This wheel draws air into a 40 mm fan, toward three fixed struts behind it, and should give about 300 Pa at 29 CFM and 17,000 rpm from a motor of 3.5 mN·m, which turns it anticlockwise as seen from the housing's mouth. Heights count from the motor's mounting face: the rotor cup is 21 mm across and runs from 2.5 to 14.5 mm, and on it stands a knurled bush 1.2 mm high, with a 7.2 mm core and twelve teeth reaching 7.6 mm; a fixed deck lies at −1 mm, the housing's mouth at 16.5 mm, and the bore round the blades widens from 37.7 to 37.9 mm. It must allow balancing, stand air at 60 °C and be V-0, and the press that fits all 100,000 a year also handles a four-bladed wheel that it must not confuse with this one.

I choose five blades: with three struts behind them, no two blades pass a strut at the same moment. They are twisted and don't overlap along the axis, so a plain two-part mould can pull straight. Steps in the mould round each blade lean by 4°, and pads under the blades follow them. The plastic is PBT-GF30 V0.

A tip diameter of 36.8 mm leaves about 0.5 mm to the bore. Inside, a 2.8 mm long seat is 0.06 mm tighter than the cup and centres the wheel. The 7.3 mm hole slips over the bush's core, and each tooth cuts 0.15 mm into it to carry the torque. Below the seat the skirt opens with 1° of draft, and balancing putty fits between it and the cup's rim.

Five 1.5 mm holes in the hub match the press's pins, so a four-bladed wheel won't go on them. They can take putty as well.

The part in FreeCAD (millimetres):

```python
"""Inlet impeller."""

from math import radians, tan
import FreeCAD as App
import Part
from FreeCAD import Vector

WALL = 1.2
CUP_D = 21
CUP_TOP = 14.5
BUSH_D = 7.3
PRESS, GRIP_L = 0.06, 2.8
HUB_D, HUB_DRAFT, HUB_SKIRT, HUB_HOLE_D, HUB_HOLE_R = 23.2, 1, 0.2, 1.5, 6.4
TIP_D, BLADE_ROOT, BLADE_TIP, BLADE_LOW = 36.8, 8, 19, 0.8
BLADE_SWEEP, BLADE_T = 1.5, (2.8, 1.3)  # thickness along the axis at root and tip
SHUT_OFF = 4  # degrees: the lean of the mould's steps round each blade, which the pads under the blades follow
INLET_BLADES = dict(count=5, hand=1, high=12.5, chords=(7, 17.5), camber=1.1)

O, Z = Vector(0, 0, 0), Vector(0, 0, 1)


def bezier(points):
    curve = Part.BezierCurve()
    curve.setPoles(points)
    return curve.toShape()


def blade(hand, high, chords, camber, floor=None, **_):
    """A twisted, cambered blade along x. With floor: all that lies between its middle surface and that height."""
    low = BLADE_LOW
    sections = []
    for x, chord, sweep, thick in zip((BLADE_ROOT, BLADE_TIP), chords, (0, BLADE_SWEEP), BLADE_T):
        foot, head = sweep - hand * chord / 2, sweep + hand * chord / 2

        def curve(d):
            return [
                Vector(x, foot, low + 0.35 * d),
                Vector(x, sweep, (low + high) / 2 + 2 * camber + 0.65 * d),
                Vector(x, head, high + 0.35 * d),
            ]

        if floor is None:
            upper, lower = curve(thick), curve(-thick)[::-1]
            edges = [
                bezier(upper),
                Part.makeLine(upper[-1], lower[0]),
                bezier(lower),
                Part.makeLine(lower[-1], upper[0]),
            ]
        else:
            lean = hand * tan(radians(SHUT_OFF))
            middle = curve(0)
            a = Vector(x, head + lean * (high - floor), floor)
            b = Vector(x, foot - lean * (low - floor), floor)
            edges = [
                bezier(middle),
                Part.makeLine(middle[-1], a),
                Part.makeLine(a, b),
                Part.makeLine(b, middle[0]),
            ]
        sections.append(Part.Wire(edges))
    return Part.makeLoft(sections, True, True)


blades = INLET_BLADES

foot, top, seat = -HUB_SKIRT, CUP_TOP + WALL, (CUP_D - PRESS) / 2
lean = (top - foot) * tan(radians(HUB_DRAFT))

# the half turns keep the seams of the round faces between the blades
# under a blade the hub's draft runs the other way
pad = blade(**blades, floor=foot - 1).common(
    Part.makeCone(
        HUB_D / 2 + lean + 0.05, HUB_D / 2 + 2 * lean + 0.05, top - foot, Vector(0, 0, foot)
    ).rotated(O, Z, 180)
)
vane = blade(**blades)
turns = [i * 360 / blades["count"] for i in range(blades["count"])]
vanes = [vane.rotated(O, Z, turn) for turn in turns]
pads = [pad.rotated(O, Z, turn) for turn in turns]

hub = Part.makeCone(HUB_D / 2 + lean, HUB_D / 2, top - foot, Vector(0, 0, foot)).rotated(O, Z, 180)
hub = hub.makeFillet(0.6, [e for e in hub.Edges if e.BoundBox.ZMin > top - 0.01])
wheel = hub.multiFuse(vanes + pads)
wheel = wheel.common(Part.makeCylinder(TIP_D / 2, 3 * top, Vector(0, 0, -1.5 * top)).rotated(O, Z, 180))

# centres it on the cup
wheel = wheel.cut(Part.makeCylinder(seat, GRIP_L, Vector(0, 0, CUP_TOP - GRIP_L)))
wheel = wheel.cut(
    Part.makeCone(seat + lean + 0.05, seat + 0.05, top - foot, Vector(0, 0, CUP_TOP - GRIP_L - (top - foot)))
)
wheel = wheel.cut(Part.makeCylinder(BUSH_D / 2, 2 * top))
# one for each blade: pins of the press tell the two impellers apart by them
hole = Part.makeCylinder(HUB_HOLE_D / 2, 2 * top, Vector(HUB_HOLE_R, 0, 0))
for turn in turns:
    wheel = wheel.cut(hole.rotated(O, Z, turn))

result = wheel.removeSplitter()
Part.show(result)
```
